Please design the foot on which a 10.5 kg vacuum trap stands and is levelled. There are four to a trap, so 800 a year.

Each foot runs in an M10 nut, 8.4 mm high, welded under a 2.5 mm bracket tab with an 11 mm hole. Two more M10 nuts of the same height lock the setting from above the tab. The foot must reach through both at every setting.

The floor is uneven: we need at least 10 mm of adjustment, made with a spanner while the trap stands on its feet. Water couplings hang 6 mm lower than the welded nut's lower face and must never touch the floor.

On a bad floor the trap rocks on two feet, which puts 10.5 × 9.81 / 2 = 52 N on each. It stands indoors, and nothing limits the foot sideways.

One piece turned from 24 mm hexagon bar gives the stud, the spanner flats and the pad without a joint. 304 needs no plating indoors.

The stud is 46 mm long. Fully out, it spans 18.1 mm of travel, the welded nut, the tab and two lock nuts: 18.1 + 8.4 + 2.5 + 16.8 = 45.8 mm. A relief 8 mm across and 2.5 mm long, below the thread's root, lets the thread finish cleanly and the nut run down to the hexagon. A centre in the stud's end supports it in the lathe.

The hexagon's top is 19 mm above the floor, so the couplings keep 13 mm of air at the lowest setting. The 9 mm pad lifts the spanner off the floor. Its edge has a 2 mm radius, so that it slides as the foot turns under load. Strength decides nothing here: 52 N on the 50 mm² neck is 1 MPa.

CAD program (build123d, mm):

```python
"""Levelling foot."""

from math import radians, tan
from build123d import *

EDGE = 0.5
PAD_D, PAD_H, PAD_R, FOOT_AF, FOOT_H, STUD_D, STUD_L = 22, 9, 2, 24, 19, 10, 46
STUD_RELIEF_D, STUD_RELIEF, CENTRE_D = 8, 2.5, 2.5
UP, DOWN = (Align.CENTER, Align.CENTER, Align.MIN), (Align.CENTER, Align.CENTER, Align.MAX)


def rims(builder, diameter):
    """The circular edges of one diameter, lowest first."""
    return builder.edges().filter_by(GeomType.CIRCLE).filter_by(lambda e: abs(2 * e.radius - diameter) < 0.01).sort_by(Axis.Z)


with BuildPart() as foot:
    Cylinder(PAD_D / 2, PAD_H, align=UP)
    fillet(rims(foot, PAD_D)[0], PAD_R)
    with BuildSketch(Plane.XY.offset(PAD_H)):
        RegularPolygon(FOOT_AF / 2, 6, major_radius=False)
    extrude(amount=FOOT_H - PAD_H)
    Cylinder(STUD_RELIEF_D / 2, FOOT_H + STUD_RELIEF, align=UP)
    with Locations((0, 0, FOOT_H + STUD_L)):
        Cylinder(STUD_D / 2, STUD_L - STUD_RELIEF, align=DOWN)
        Cone(0, CENTRE_D / 2, CENTRE_D / 2 / tan(radians(30)), align=DOWN, mode=Mode.SUBTRACT)
    chamfer(rims(foot, STUD_D)[-1], 2 * EDGE)

result = foot.part
```
